- Drives a 5 m underwater vehicle at 1.5 m/s, and must run quietly.
- Shaft: 16 mm, with a 5 mm key 36 mm long. Washers clamp the hub over a length of 50 mm.
- An 80 mm spinner follows the hub, and an 80 mm fairing stands before it. The spinner screws on the shaft's aft end with a right-hand thread, and running ahead must tighten it.
- A fixed guard ring surrounds the blades, with a bore of 292 mm.
- Torque 8.2 N m, peak 11, at up to 800 rpm both ways; thrust up to about 300 N when held at rest.
- Sea water to 600 bar.
- 20 a year, with no mould.

Twisted blades without a mould mean printing, and PA12 powder needs no supports on them. Paint closes the surface.

The spinner settles the hand: with a left-handed propeller, running ahead turns the shaft so that the spinner's drag tightens it. Three narrow blades on a pitch of 260 mm reach 282 mm across, which leaves about 5 mm to the ring. The hub is 80 mm, flush with its neighbours.

Nylon is soft, so I check two places. At the hub a blade is about 34 mm wide and 11.6 mm thick; 100 N at 59 mm from there gives about 13 MPa. The blades thin to 3.6 mm at the tips. On the key, 11 N m at 8 mm radius is 1,375 N over about 59 mm², or 23 MPa. PA12 bears that, but with little to spare for long peaks. The bore is 16.2 mm and the keyway 5.1 mm, to suit printing.

The part in build123d (millimetres):

```python
"""Propeller."""

from functools import cache
from math import pi
from build123d import *

PROP_D, PROP_BLADES, PROP_PITCH = 284, 3, -260  # left-handed, so that running ahead tightens the spinner
PROP_HUB_X = (67, 117)
PROP_HUB_D = 80
PROP_SEAT_D = 16
PROP_KEY = (5, 36)


def blade(root, tip, pitch, chord, thick):
    """Blade along x, from elliptic sections that lie on the helix."""
    with BuildPart() as one:
        for f, wide in ((0, 0.75), (0.3, 0.95), (0.6, 1), (0.85, 0.8), (1, 0.4)):
            r = root + (tip - root) * f
            with BuildSketch(Plane((r, 0, 0), x_dir=(0, 2 * pi * r, abs(pitch)), z_dir=(1, 0, 0))):
                Ellipse(chord * wide / 2, thick * (1 - 0.7 * f) / 2)
        loft()
        if pitch < 0:
            mirror(about=Plane.XZ, mode=Mode.REPLACE)
    return one.part


def screw_propeller(d, count, pitch, hub_d, hub_l, chord, thick, shaft_d, key):
    with BuildPart() as propeller:
        Cylinder(hub_d / 2, hub_l)
        one = blade(hub_d / 2 - 5, d / 2 - 1, pitch, chord, thick)
        add([one.rotate(Axis.Z, 360 * k / count) for k in range(count)])
        with BuildSketch():
            Circle(shaft_d / 2 + 0.1)
            Rectangle(shaft_d / 2 + 0.4 * key + 0.5, key + 0.1, align=(Align.MIN, Align.CENTER))
        extrude(amount=hub_l, both=True, mode=Mode.SUBTRACT)
    return propeller.part


@cache
def make_propeller():
    return screw_propeller(PROP_D, PROP_BLADES, PROP_PITCH, PROP_HUB_D, PROP_HUB_X[1] - PROP_HUB_X[0], 44, 12, PROP_SEAT_D, PROP_KEY[0])


result = make_propeller()
```
